The thumb of a prosthetic hand is a lever: a coupler pushes its short tail, and its tip presses against the fingers. Design the lever.

- Origin on the thumb's pivot. A brass hub with an 8.03 mm spigot is pressed in there.
- The tail pin, 4 mm with a 5 mm countersunk head at 90°, sits at (−8, −8).
- The coupler runs on that pin beside the lever, its middle plane 4.1 mm from the lever's. It pushes with up to 1,160 N when the thumb is forced.
- The tip's centre lies at (61, 16).
- On the side of the pin's head the frame is only 0.24 mm away.
- On the same side a gear wheel, 25.3 mm across, overlaps the lever's thickness by 1.2 mm. With the thumb fully open, the wheel's axis stands at (−23.3, −14.1).
- The same part must fit right and left hands, which puts the coupler on opposite faces.
- A soft skin is moulded over the outer part.
- Light; sweat; 1,000 a year.

The tail eye settles the material. The coupler hangs beside the plate, so the pin tries to tilt in its hole: 1,160 N at about 4.3 mm from the middle of its seat gives 5.0 N·m. On a seat 4 mm wide and some 4.3 mm long, that and the direct push add up to about 480 N/mm² at the edge. 6061 yields far below that, so the plate is 7075-T6, which reaches about 500 at the same weight. That leaves little margin.

It is laser-cut from 4.76 mm sheet. A laser holds neither the hub's 0.03 mm press nor the pin's close fit, so both holes are cut small and reamed. Bare 7075 stands sweat worse than 6061, and brass beside it speeds the attack. So the plate must be anodised, with both holes plugged, and hub and pin go in with sealant. The pin's head has to lie flush, and on either face depending on the hand, so the hole is sunk to 5 mm from both sides.

The eye is set off its pin to pass the gear wheel with 0.56 mm to spare. That leaves only 1.2 mm of wall on the wheel's side, and no room to thicken it there. Between tail and pivot two hollows leave a neck of 8.5 mm. Round the hub's 8 mm seat 2.5 mm of wall remains. The outer part narrows toward a 2.6 mm tip radius, and edges rounded by 0.6 mm spare the skin.

CAD program (CadQuery, mm):

```python
"""Thumb core."""

import math
import cadquery as cq

CORE_T = 4.76
TUMBLED_R = 0.6


def polar(radius, angle, about=(0, 0)):
    return about[0] + radius * math.cos(math.radians(angle)), about[1] + radius * math.sin(math.radians(angle))


def bearing(start, end):
    return math.degrees(math.atan2(end[1] - start[1], end[0] - start[0]))


TAIL_AT = (-8, -8)
THUMB = [(0, 0, 6.5), (-10, -1.5, -2), (-7.3, -7.7, 4), (0, -12, -4), (16, -2.5, 8), (47, 0.5, 5), (61, 16, 2.6), (43, 10.5, -6), (9, 10.5, -6)]
TAIL_PIN_D = 4
TAIL_HEAD_D = 5
HUB_SPIGOT_D = 8


def belt(circles, grow=0):
    """The outline of a belt laid anticlockwise round circles, grown all round."""
    rings = [((x, y), r + grow) for x, y, r in circles]
    normals = [bearing(a, b) - math.degrees(math.acos((ra - rb) / math.dist(a, b))) for (a, ra), (b, rb) in zip(rings, rings[1:] + rings[:1])]
    first, r_first = rings[0]
    outline = cq.Workplane("XY").moveTo(*polar(r_first, normals[-1], first))
    for k, (centre, r) in enumerate(rings):
        before, after, (ahead, r_ahead) = normals[k - 1], normals[k], rings[(k + 1) % len(rings)]
        wrap = (after - before) % 360 if r > 0 else -((before - after) % 360)
        outline = outline.threePointArc(polar(r, before + wrap / 2, centre), polar(r, after, centre))
        if k < len(rings) - 1:
            outline = outline.lineTo(*polar(r_ahead, after, ahead))
    return outline.close()


def flat_piece(outline, holes, thickness, edge=0):
    """A plate about its middle plane, with round holes (at, diameter) and its outline's edges rounded."""
    plate = outline.extrude(thickness / 2, both=True)
    if edge:
        plate = plate.faces("|Z").edges().fillet(edge)
    for at, d in holes:
        plate = plate.faces(">Z").workplane(origin=(*at, 0)).hole(d)
    return plate


core = (
    flat_piece(belt(THUMB), [((0, 0), HUB_SPIGOT_D)], CORE_T, TUMBLED_R)
    # sunk on both faces, so that it serves either hand
    .faces(">Z").workplane(origin=(*TAIL_AT, 0)).cskHole(TAIL_PIN_D, TAIL_HEAD_D, 90)
    .faces("<Z").workplane(origin=(*TAIL_AT, 0)).cskHole(TAIL_PIN_D, TAIL_HEAD_D, 90)
)

result = core
```
